Copper leads rise from the coils at each end of a transformer and need a firm, insulating anchorage where the cabinet's bars and cables are bolted on. It bridges two earthed steel clamps.

Datum: the middle between the clamps, on their top faces. x runs across them.

- Clamps: flat tops from x = 56 to 96 on both sides, with bolt holes at ±79 for M8.
- Series lead, 341 A: copper 30 × 5 at x = 30, with an M10 joint 17 mm up. It rises along the coil's outside.
- Primary leads, 72 A: copper 16 × 2 at x = 0 and −32, with M6 joints at the same height. Their outer faces lie 20 mm further in than the series lead's inner face.
- At the front end only, two nylon pillars with M4 studs, 8 mm long, at x = ±60 on the outer side, carry a clear shield.

Keep 5.5 mm in air and 6.3 mm along surfaces between circuits. Some dust, 40 °C. 600 a year.

I make the bridge a plain bar of G10 laminate, because it must insulate and still stand up to M10 bolts. It is sawn to 192 × 20 × 34 mm and drilled in a jig.

The 20 mm thickness is the distance between the planes of the two sets of leads. The series lead lies on the outer face and the primary leads on the inner one, so all of them rise straight, without a joggle.

The length covers both clamps to their outer edges. Two 9 mm holes run down through the full height at ±79 for the M8 bolts.

Across the bar go one 11 mm hole at x = 30 and two of 6.6 mm at 0 and −32, all at mid-height. The tightest place is on the outer face: from the series lead's edge at 15 mm to a 14 mm washer on the middle M6 bolt there are 8 mm, more than the 6.3 asked.

The M4 threads at ±60 are blind and 10 mm deep, so the 8 mm studs do not bottom.

The part in FreeCAD (millimetres):

```python
"""Lead cleat. Origin: the bar's middle, 17 above the clamps' top faces; +y points to the outer side."""

import FreeCAD as App
import Part
from FreeCAD import Vector

REAR, FRONT, UP = (Vector(*v) for v in ((0, 1, 0), (0, -1, 0), (0, 0, 1)))
BOTH = (-1, 1)
PITCH = {3: 0.5, 4: 0.7, 5: 0.8, 6: 1, 8: 1.25, 10: 1.5, 12: 1.75, 22: 1.5}
TAP_DRILL = {3: 2.5, 4: 3.3, 5: 4.2, 6: 5, 8: 6.8, 10: 8.5}
CLEAR = {3: 3.4, 4: 4.5, 5: 5.5, 6: 6.6, 8: 9, 10: 11, 12: 13.5}
LINER = 1  # pressboard between yoke and clamp
COMP_CHANNEL = (100, 40, 5)
COMP_GAUGE = 23
COMP_LIMB_Y = 95
COMP_LIMB = 90
COMP_STACK = 110
COMP_YOKE_L = 2 * COMP_LIMB_Y + COMP_LIMB
COMP_WEB_X = COMP_STACK / 2 + LINER
COMP_HOLE_X = COMP_WEB_X + COMP_GAUGE
PRIMARY_BUILD = (6, 14)
SERIES_BUILD = (28, 36)
LEAD_T = 2
LEAD_X = (0, 32)
CLEAT_Y = (COMP_YOKE_L / 2 + PRIMARY_BUILD[1] + LEAD_T, COMP_YOKE_L / 2 + SERIES_BUILD[1])
CLEAT_T, CLEAT_H = CLEAT_Y[1] - CLEAT_Y[0], 34
BAR_PITCH = 60
PILLAR_X = 60
PILLAR_STUD = 8
CLEAT_THREAD, CLEAT_PILLARS = (4, PILLAR_STUD + 2), [(s * PILLAR_X, CLEAT_T / 2, 0) for s in BOTH]


def drill(body, d, depth, points, way=UP):
    return body.cut([Part.makeCylinder(d / 2, depth, Vector(*p), way) for p in points])


def tap(body, size, depth, points, way=UP):
    """A blind thread; its core hole goes three pitches deeper."""
    body = drill(body, size, depth, points, way)
    return drill(body, TAP_DRILL[size], depth + 3 * PITCH[size], points, way)


def make_lead_cleat():
    length = 2 * (COMP_WEB_X + COMP_CHANNEL[1])
    cleat = Part.makeBox(length, CLEAT_T, CLEAT_H, Vector(-length / 2, -CLEAT_T / 2, -CLEAT_H / 2))
    cleat = drill(cleat, CLEAR[8], CLEAT_H, [(s * COMP_HOLE_X, 0, -CLEAT_H / 2) for s in BOTH])
    cleat = drill(cleat, CLEAR[10], CLEAT_T, [(BAR_PITCH / 2, -CLEAT_T / 2, 0)], REAR)
    cleat = drill(cleat, CLEAR[6], CLEAT_T, [(-x, -CLEAT_T / 2, 0) for x in LEAD_X], REAR)
    return tap(cleat, *CLEAT_THREAD, CLEAT_PILLARS, FRONT)


result = make_lead_cleat()
Part.show(result)
```
